- A black slatted grille behind a shield-shaped opening in a vehicle's nose panel. It is there for looks.
- Datum: the lowest middle point of the opening. The opening is 212 mm high and 236 mm wide, widest about 47 mm up, with a point at the top.
- The panel is 3 mm plastic. Its inner face curves away rearward, by about 11 mm at the opening's sides and 23 mm at its top.
- A bright frame covers the opening's edge from outside, and laps 4 mm over it.
- The grille is fixed from inside and must not show a gap.
- A 12 mm test finger must not pass, since the rider's feet are behind.
- Visitors will press on it by hand.
- One a year.

The difficulty is the double-curved panel: a flat grille would touch it at a few points and show gaps elsewhere. So the front follows the panel's inner face, less 0.15 mm for glue, while the back is one flat plane.

That flat back is also what the piece is printed on. The slots run straight through, so nothing needs support. Black ABS bonds well to a plastic panel and needs no paint.

The back leans 7° with the nose, which limits the change in depth. In the middle it is about 19 mm near the bottom and 29 mm half-way up, so the bars stand deep and stiff against a hand.

The outline reaches 9 mm beyond the opening all round, as a bonding edge. Nine slots, 10 mm high at 21 mm pitch, leave bars of 11 mm. A 12 mm finger can't enter. The slots stop 3 mm inside the panel's opening, so their ends lie behind the bright frame.

The part in FreeCAD (millimetres):

```python
"""Grille. It stands on its flat back, and its face follows the panel's inner face.
The back is z = 0, with y up the nose and z forward. The brief's datum, taken on the panel's inner face, is at about (0, -1.3, 19).
Heights in the tables are from the ground, where the datum is at 231."""

import math
import FreeCAD as App
import Part
from FreeCAD import Vector

BODY_ROWS = ((140, 305, -724, -360, -40, 278), (175, 322, -734, -360, -40, 290), (230, 339, -742, -360, -40, 301),
             (300, 348, -742, -360, -40, 308), (380, 350, -732, -360, -37, 311), (460, 349, -714, -360, -29, 311),
             (540, 346, -690, -360, -15, 308), (620, 338, -660, -360, 5, 301), (690, 326, -628, -360, 25, 292),
             (740, 312, -603, -360, 40, 283), (790, 292, -575, -360, 55, 271))
FULLNESS = (2.5, 3.2)  # of nose and tail in plan; 2 is an ellipse
WALL = 3
BOND = 0.15  # glue line between grille and panel
RIM_INNER = ((0, 439), (29, 423), (58, 399), (83, 370), (101, 338), (111, 306), (114, 278), (109, 257), (93, 244), (66, 238), (33, 236), (0, 235))
GRILLE_LAP = 13
SLATS, SLAT_PITCH, SLAT_GAP, SLAT_Z = 9, 21, 10, 250
GRILLE_BACK = (-720, 230, 7)  # its flat back: y at that height, and lean
GRILLE = App.Placement(Vector(0, *GRILLE_BACK[:2]), App.Rotation(Vector(1, 0, 0), 90 - GRILLE_BACK[2]))


def plan(row, fullness, count=56):
    """Evenly spaced points round one row, anticlockwise from the nose."""
    z, half, nose, fore, aft, tail = row
    quarter = [(math.sin(k * math.pi / 400), abs(math.cos(k * math.pi / 400))) for k in range(201)]
    fine = [Vector(half * s ** (2 / fullness[0]), fore + (nose - fore) * c ** (2 / fullness[0]), z) for s, c in quarter]
    fine += [Vector(half * c ** (2 / fullness[1]), aft + (tail - aft) * s ** (2 / fullness[1]), z) for s, c in quarter]
    run = [0]
    for a, b in zip(fine, fine[1:]):
        run.append(run[-1] + (b - a).Length)
    left = []
    for k in range(1, count // 2):
        s = run[-1] * 2 * k / count
        i = max(j for j, r in enumerate(run) if r <= s)
        left.append(fine[i] + (fine[i + 1] - fine[i]) * ((s - run[i]) / (run[i + 1] - run[i])))
    return [Vector(0, nose, z), *left, Vector(0, tail, z), *(Vector(-p.x, p.y, z) for p in reversed(left))]


def skin(rows, inset=0, fullness=FULLNESS):
    """The smooth solid through the rows, with its surface moved in by inset."""
    rings = [plan(row, fullness) for row in sorted(rows)]
    wires = []
    for k, ring in enumerate(rings):
        points = []
        for i, p in enumerate(ring):
            rise = Vector()
            for a, b in list(zip(rings, rings[1:]))[max(k - 1, 0):k + 1]:
                rise = rise + (b[i] - a[i]).normalize()
            normal = (ring[(i + 1) % len(ring)] - ring[i - 1]).cross(rise).normalize()
            points.append(p - normal * inset)
        if k in (0, len(rings) - 1):  # the two ends stay flat
            level = ring[0].z + round(sum(p.z for p in points) / len(points) - ring[0].z)
            points = [Vector(p.x, p.y, level) for p in points]
        # it closes at the tail
        points = points[len(points) // 2:] + points[:len(points) // 2]
        curve = Part.BSplineCurve()
        curve.interpolate(Points=points, PeriodicFlag=True, Parameters=[float(i) for i in range(len(points) + 1)])
        wires.append(Part.Wire([curve.toShape()]))
    return Part.makeLoft(wires, True, False, False, 8)


def shield(grow):
    """The bright frame's inner edge in (x, z), as arcs, moved out by grow. The panel's opening is at 4.
    It is a block that runs 60 each way from the grille's back in y."""
    y = GRILLE_BACK[0] - 60
    right = [Vector(x, y, z) for x, z in RIM_INNER]
    left = [Vector(-x, y, z) for x, z in RIM_INNER]
    arcs = [Part.Arc(right[0], right[3], right[6]),
            Part.Arc(right[6], right[7], right[8]),
            Part.Arc(right[8], right[-1], left[8]),
            Part.Arc(left[8], left[7], left[6]),
            Part.Arc(left[6], left[3], right[0])]
    outline = Part.Face(Part.Wire([arc.toShape() for arc in arcs]))
    return outline.makeOffset2D(grow).extrude(Vector(0, 120, 0))


home = GRILLE.inverse()
gaps = Part.makeCompound([
    Part.makeBox(300, 140, SLAT_GAP, Vector(-150, GRILLE_BACK[0] - 70, SLAT_Z + k * SLAT_PITCH - SLAT_GAP / 2))
    for k in range(SLATS)])
gaps = gaps.common(shield(1))

grille = shield(GRILLE_LAP).cut(gaps)
grille = grille.common(skin(BODY_ROWS, WALL + BOND))
grille = grille.transformed(home.toMatrix())
grille = grille.common(Part.makeBox(400, 400, 100, Vector(-200, -100, 0)))  # flat back

result = grille.removeSplitter()
Part.show(result)
```
